Design the tyre for a 140 g classroom robot that drives on desks and smooth floors.

- It sits on a plastic rim 28.5 mm in diameter and 6.5 mm wide. Midway across, the rim has a ridge 0.5 mm high and 2.4 mm wide at its foot, with 0.3 mm bevels.
- Fitted, the tyre measures 33 to 34 mm outside, since this sets the robot's height and speed.
- It carries 0.5 N all the time and 11 N for a moment when a child presses on the robot.
- It should grip with a friction of about 0.8 on a clean desk.
- It goes on by hand without glue, and must neither creep round the rim nor walk off sideways. It can be replaced.
- Yearly need: 40,000.

Grip on smooth desks and a fit without glue both call for a soft, elastic ring, so I press it in natural rubber.

The inside is moulded at 27.8 mm. On the 28.5 mm rim it stretches by 2.5%, and that tension keeps it from creeping round. A groove with the ridge's own section stops it walking sideways. To pass the ridge it opens to 29.5 mm, a stretch of 6%, which fingers can manage.

The outside is moulded at 33 mm. Rubber keeps its volume, so the fitted size is √(33² + 28.5² − 27.8²) = 33.6 mm, within the range. The ring is 2.6 mm thick at its seat.

The outer edges are rounded to 1 mm. The tread has 72 cross grooves of 0.4 mm radius. They run straight across.

The part in CadQuery (millimetres):

```python
"""Tyre. Centred on z = 0, and a little smaller inside than the rim that it is stretched over."""

import cadquery as cq

TYRE_D, WHEEL_W, RIM_D = 33, 6.5, 28.5
TYRE_EDGE_R, TREAD_COUNT, TREAD_R = 1, 72, 0.4
TYRE_STRETCH = 0.7  # the outside keeps its size here, though stretching adds 0.6
RIDGE_H, RIDGE_W = 0.5, 2.4  # keeps the tyre on its rim
LEAD_IN = 0.3

seat, half = (RIM_D - TYRE_STRETCH) / 2, WHEEL_W / 2
tyre = (
    cq.Workplane("XZ")
    .polyline([(seat, -half), (TYRE_D / 2, -half), (TYRE_D / 2, half), (seat, half), (seat, RIDGE_W / 2), (seat + RIDGE_H, RIDGE_W / 2 - LEAD_IN),
               (seat + RIDGE_H, LEAD_IN - RIDGE_W / 2), (seat, -RIDGE_W / 2)])
    .close()
    .revolve(360, (0, 0, 0), (0, 1, 0))
    .edges(cq.selectors.RadiusNthSelector(-1))
    .fillet(TYRE_EDGE_R)
)
treads = (
    cq.Workplane("XY")
    .polarArray(TYRE_D / 2, 180 / TREAD_COUNT, 360, TREAD_COUNT)
    .circle(TREAD_R)
    .extrude(WHEEL_W, both=True)
)

result = tyre.cut(treads)
```
